Design the turning head that swings a cup gripper from facing forward to facing down, 90 degrees. Datum is the flip axis. An 18 mm shaft lies on it, carried by two cheeks 80 mm apart. An upright air cylinder works 25 mm in front of the axis, with up to 754 N. Its rod eye is 24 mm across and 14.6 thick, on a 10 mm shoulder screw with M8 thread. The rod itself is 16 mm thick and begins 46 from the eye's centre. The eye's centre is 25 mm above the axis at the start and 25 below at the end.

The gripper's plate bolts to the front with four M6, 50 mm across by 40 in height, and you choose how far out, up to 70 mm. Gripper and load are 5 kg, 150 mm from the axis. Padded stops meet the head 18 mm behind the axis at the start and 30 behind at the end. Their pads are 15 mm across, both 22 to the same side of the middle, 30 above the axis at the start and 33 below it at the end. A fixed bar stands 38 mm behind. 60 a year.

Crank and gripper face are one block, so the cylinder's force goes straight to the gripper. The shaft carries the head but passes on no torque, so one M6 screw from below is enough to hold it.

The block is 78 mm wide, 1 mm clear of each cheek. The pin sits 25 forward and 25 up, which a quarter turn carries to 25 below: 50 mm of stroke with never less than 25 mm of lever. A 15 mm slot takes the rod's eye. It is open along its whole length, because the eye's shank lies toward the back of the block after the turn. The rod, too thick for the slot, begins 46 mm from the pin, beyond the back at 43 and the rounded upper rear corner at 45. Its floor leaves 2 mm over the shaft's bore; the shaft bears in the 31.5 mm on either side.

The back is at 18 mm and the underside at 30, where the stops meet them, and the lower rear corner, rounded to 3 mm, swings at 34 mm, clear of the bar. The face is 55 mm out, so the M6 holes end before the pocket for the pin's head. Milled from 6061.

CAD program (CadQuery, mm):

```python
"""Flip head. Crank and tool face in one. Origin: on the flip axis."""

import cadquery as cq

PITCH = {3: 0.5, 4: 0.7, 5: 0.8, 6: 1, 8: 1.25, 10: 1.5, 12: 1.75, 14: 1.5, 16: 2}
CORE = {3: 2.5, 4: 3.3, 5: 4.2, 6: 5, 8: 6.8, 10: 8.5, 12: 10.2, 14: 12.5, 16: 14}
CLEAR = {3: 3.4, 4: 4.5, 5: 5.5, 6: 6.6, 8: 9, 10: 11, 12: 13.5, 16: 17.5}
HEAD = {3: 5.5, 4: 7, 5: 8.5, 6: 10, 8: 13, 10: 16, 12: 18}
SUNK = {m: m + 0.5 for m in HEAD}
CRANK = 25
HEAD_FACE = 55
HEAD_W = 78
HEAD_GAP_Z = 11
HEAD_HOLES = (50, 40)
FLIP_SHAFT_D = 18
EYE_GAP = 15
EYE_PIN = 10
EAR = 10
HEAD_BACK = 18
HEAD_LOW = 30
HEAD_TOP = 40

LENGTH = HEAD_FACE + HEAD_BACK

left = cq.Workplane("XZ", origin=(0, HEAD_W / 2, 0))
right = cq.Workplane("XZ", origin=(0, -HEAD_W / 2, 0))
bottom = cq.Workplane("YX", origin=(0, 0, -HEAD_LOW))
tool_face = cq.Workplane("YZ", origin=(-HEAD_FACE, 0, 0))

gap = cq.Workplane(origin=(-HEAD_FACE, 0, HEAD_GAP_Z)).box(
    LENGTH, EYE_GAP, HEAD_TOP - HEAD_GAP_Z, centered=(False, True, False)
)

body = (
    cq.Workplane(origin=(-HEAD_FACE, 0, -HEAD_LOW))
    .box(LENGTH, HEAD_W, HEAD_LOW + HEAD_TOP, centered=(False, True, False))
    .edges("|Y")
    .fillet(3)
    .cut(gap)
)

# Flip shaft
body = body.copyWorkplane(left).circle(FLIP_SHAFT_D / 2).cutBlind(HEAD_W)

# For a shoulder screw ISO 7379 10 x 25 from -y, across the gap of an eye.
body = (
    body.copyWorkplane(left)
    .pushPoints([(-CRANK, CRANK)])
    .circle(8 / 2)
    .cutBlind(HEAD_W / 2)
    .copyWorkplane(right)
    .pushPoints([(-CRANK, CRANK)])
    .cboreHole(EYE_PIN, 17, (HEAD_W - EYE_GAP) / 2 - EAR, HEAD_W / 2)
    .copyWorkplane(left)
    .pushPoints([(-CRANK, CRANK)])
    .circle(CLEAR[8] / 2)
    .cutBlind(15)
)

# Counterbored M6 from below, into the shaft hole
body = (
    body.copyWorkplane(bottom)
    .pushPoints([(0, 0)])
    .cboreHole(CLEAR[6], HEAD[6] + 1, SUNK[6], HEAD_LOW)
)

# Blind threads, drilled three pitches deeper.
body = (
    body.copyWorkplane(tool_face)
    .rarray(*HEAD_HOLES, 2, 2)
    .circle(6 / 2)
    .cutBlind(14)
    .copyWorkplane(tool_face)
    .rarray(*HEAD_HOLES, 2, 2)
    .circle(CORE[6] / 2)
    .cutBlind(14 + 3 * PITCH[6])
)

result = body
```
